In a robot's wrist, two equal gears 96 mm apart must turn the same way. This gear stands between them, on a fixed pin. Heights are from the floor of the gear space.

- Both mates have 24 teeth, module 2, 20°, from 4 to 18 mm up. All three centres lie on one line.
- The pin holds a ball bearing of 12 × 32 × 10 mm, from 6 to 16 mm up. Its outer ring turns with this gear.
- A cover closes the space at 22 mm.
- Torque is 22 N m at peak, in both directions, at up to 5,400 rpm, in oil.
- The bearing must be replaceable.
- 60 a year.

With 48 mm to each mate, the gear must again have 24 teeth of module 2, and I match their 14 mm width. At peak each mesh carries 22 / 0.024 = 920 N. The teeth bend both ways with about 920 / (14 × 2 × 0.34) = 97 MPa, which tempered 42CrMo4 takes without case hardening. The flanks ask for more. On their joint radius of 4.1 mm they press at peak with 0.418 × √(920 / (0.94 × 14) × 206,000 / 4.1) = 780 MPa, and tempered steel bears about 750 for long. So the gear is turned, finish-hobbed and then gas-nitrided, which lifts that to about 1,000 and hardly warps the teeth. The bore is ground after it. Both mates need the same treatment.

Both tooth forces push the same way, so the bearing carries 1.8 kN and its outer ring turns under that load. The bore is therefore ground 0.011 mm under the ring's 32 mm. A 2 mm shoulder stops the ring on one side and a circlip on the other, so it can be pressed out. The circlip's groove would leave too thin a lip at the gear's face. A 41 mm collar, 2 mm high, backs it up and still stays 2 mm under the cover.

The model, in CadQuery:

```python
"""Idler gear. z runs from the wrist's centre toward the cover; the floor of the gear space is at z = 118."""

import math
import cadquery as cq


def polar(radius, angle):
    return radius * math.cos(math.radians(angle)), radius * math.sin(math.radians(angle))


BEARING_FIT = 0.011
GEAR_FLOOR = -118
MODULE, BACKLASH = 2, 0.12
SIDE_TEETH, SIDE_WIDTH = 24, 14  # the three spur gears under the cover
BORE_CIRCLIP = {"groove": 33.7, "slot": 1.3}  # DIN 472: the groove's diameter and width
BEARING = {"6201": (12, 32, 10)}  # bore, outside, width


def tight_seat(bearing):
    """N7, for a bearing's outer ring."""
    return BEARING[bearing][1] - BEARING_FIT


def teeth_outline(module, teeth, tip=None, root=None, backlash=BACKLASH):
    """Involute teeth of 20 degrees, the first on +x; each flank is one arc."""
    pitch = module * teeth / 2
    base, tip, root = pitch * math.cos(math.radians(20)), tip or pitch + module, root or pitch - 1.25 * module
    involute = lambda r: math.tan(a := math.acos(min(base / r, 1))) - a
    half = lambda r: math.degrees((math.pi * module / 2 - backlash) / (2 * pitch) + involute(pitch) - involute(r))
    low = max(base, root)
    sketch = cq.Workplane("XY")
    for k in range(teeth):
        angle = 360 * k / teeth
        rising, falling = ([polar(r, angle + side * half(r)) for r in (root, low, (low + tip) / 2, tip)] for side in (-1, 1))
        sketch = sketch.lineTo(*rising[0]) if k else sketch.moveTo(*rising[0])
        if low > root:
            sketch = sketch.lineTo(*rising[1])
        sketch = sketch.threePointArc(rising[2], rising[3]).lineTo(*falling[3]).threePointArc(falling[2], falling[1])
        if low > root:
            sketch = sketch.lineTo(*falling[0])
    return sketch.close()


SIDE_PLANE, SIDE_TIP = 4 - GEAR_FLOOR, MODULE * (SIDE_TEETH + 2)
IDLER_BEARING = SIDE_PLANE + 2
IDLER_CLIPS = IDLER_BEARING + BEARING["6201"][2]
IDLER_TOP = IDLER_CLIPS + 4
SIDE_TOP = SIDE_PLANE + SIDE_WIDTH
EDGE = 0.5

tip, boss, bore = SIDE_TIP / 2, 41 / 2, 28 / 2
seat, groove = tight_seat("6201") / 2, BORE_CIRCLIP["groove"] / 2

# (r, z) along the outside and back down the bore, with the corners broken
profile = [
    (tip - EDGE, SIDE_PLANE),
    (tip, SIDE_PLANE + EDGE),
    (tip, SIDE_TOP - EDGE),
    (tip - EDGE, SIDE_TOP),
    (boss, SIDE_TOP),
    (boss, IDLER_TOP - EDGE),
    (boss - EDGE, IDLER_TOP),
    (seat + EDGE, IDLER_TOP),
    (seat, IDLER_TOP - EDGE),
    (seat, IDLER_CLIPS + BORE_CIRCLIP["slot"]),
    (groove, IDLER_CLIPS + BORE_CIRCLIP["slot"]),
    (groove, IDLER_CLIPS),
    (seat, IDLER_CLIPS),
    (seat, IDLER_BEARING),
    (bore + EDGE, IDLER_BEARING),
    (bore, IDLER_BEARING - EDGE),
    (bore, SIDE_PLANE + EDGE),
    (bore + EDGE, SIDE_PLANE),
]

# The boss lies inside the root circle, so the teeth can run the full height
teeth = (
    teeth_outline(MODULE, SIDE_TEETH, SIDE_TIP / 2 + 0.2)
    .extrude(IDLER_TOP - SIDE_PLANE + 2)
    .translate((0, 0, SIDE_PLANE - 1))
)

idler = (
    cq.Workplane("XZ")
    .polyline(profile)
    .close()
    .revolve(360, (0, 0, 0), (0, 1, 0))
    .intersect(teeth)
)

result = idler
```
